- Fixed part of a camera gimbal's upright axis. It hangs from a plate and carries the turning spindle and its motor.
- Heights z are from the lower bearing's lower face.
- Two ball bearings 6803 (17 × 26 × 5 mm), at z 0 to 5 and 7 to 12. A nut on the spindle draws their inner rings together.
- Motor stator: bore 30 mm, outside 44 mm, 5 mm high, from z 0. The 50 mm rotor turns round it, up to z 5.
- Plate: 2 mm thick, underside at z 13, with a 44.2 mm hole and four holes for M2.5 screws on a 50 mm circle. The screws come from above.
- Encoder board: 41.9 mm across, lower face at z 12.5. A lid with a 41.8 mm spigot closes it at z 15.
- 60 N down in a hard landing; 0.1 N m of motor torque.
- 150 a year.

Everything here is concentric, so I turn it from 6061-T6 bar. Each bearing goes in from its own end against a common lip, 2 mm high and 1.3 mm wide. The nut presses both outer rings onto that lip, and the hanging 60 N ends on it too, through the upper bearing.

The seats are 0.015 mm under the bearings' 26 mm. Round the lower one is a tube of 29.94 mm, on which the stator slides up to a 1 mm shoulder at z 5; the wall between is 2 mm. Motor and bearing thus share the same height.

A 56 mm flange, 3 mm thick, lies under the plate with four M2.5 threads: 15 N each in the landing. It starts at z 10, well above the rotor. A 44 mm pilot centres the housing in the plate, and its 42 mm recess, from z 12.5 to 15, takes the encoder board and the lid's spigot. Tube, flange and lower seat are cut in one chucking, so stator and bearing run true.

CAD program (FreeCAD, mm):

```python
"""Pan housing. The lower bearing's lower face, z 0 in the brief, lies at z = 55.5 here."""

import math
import FreeCAD as App
import Part
from FreeCAD import Vector

PRESS = 0.015  # a ball bearing's outer ring in its seat
PAN_BEARING, PAN_BEARING_Z = (17, 26, 5), (55.5, 62.5)  # 6803: bore, outside, width; the motor lies round the lower one
PAN_STATOR = (44, 30, 5)
PAN_ENCODER = (42, 29)
PAN_FLANGE_D = 56
PAN_PCD = 50
PLATE_Z = 68.5
GIMBAL_PLATE_T = 2


def peg(d, start, way, length):
    return Part.makeCylinder(d / 2, length, Vector(*start), Vector(*way))


def turned(*profile):
    """Revolves (radius, z) corners about z."""
    points = [Vector(r, 0, z) for r, z in profile]
    face = Part.Face(Part.makePolygon(points + points[:1]))
    return face.revolve(Vector(0, 0, 0), Vector(0, 0, 1), 360)


def circle_of(pcd, count, start=0):
    return [(pcd / 2 * math.cos(a), pcd / 2 * math.sin(a)) for a in (math.radians(start + 360 * k / count) for k in range(count))]


NUT_Z = PAN_BEARING_Z[1] + PAN_BEARING[2]
PLATE_TOP = PLATE_Z + GIMBAL_PLATE_T
STATOR_TOP = PAN_BEARING_Z[0] + PAN_STATOR[2]
ENCODER_Z = NUT_Z + 0.5
HOUSING_PILOT = PAN_ENCODER[0] + 2


def housing_profile():
    """A bearing goes in from each end, against the lip between them. The stator sits round the tube, and the encoder inside the pilot for the plate."""
    seat, tube_r, flange, pilot, recess = (PAN_BEARING[1] - PRESS) / 2, PAN_STATOR[1] / 2 - 0.03, PAN_FLANGE_D / 2, HOUSING_PILOT / 2, PAN_ENCODER[0] / 2
    (foot, upper), lip = PAN_BEARING_Z, seat - 1.3
    return [(seat + 0.3, foot), (tube_r - 0.3, foot), (tube_r, foot + 0.3), (tube_r, STATOR_TOP), (tube_r + 1, STATOR_TOP), (tube_r + 1, PLATE_Z - 3), (flange, PLATE_Z - 3), (flange, PLATE_Z),
            (pilot, PLATE_Z), (pilot, PLATE_TOP - 0.3), (pilot - 0.3, PLATE_TOP), (recess, PLATE_TOP), (recess, ENCODER_Z), (seat + 0.3, ENCODER_Z), (seat, ENCODER_Z - 0.3), (seat, upper),
            (lip, upper), (lip, foot + PAN_BEARING[2]), (seat, foot + PAN_BEARING[2]), (seat, foot + 0.3)]


housing = turned(*housing_profile())
housing = housing.cut([peg(2.5, (x, y, 0), (0, 0, 1), PLATE_Z + 1) for x, y in circle_of(PAN_PCD, 4, 45)])

result = housing
Part.show(result)
```
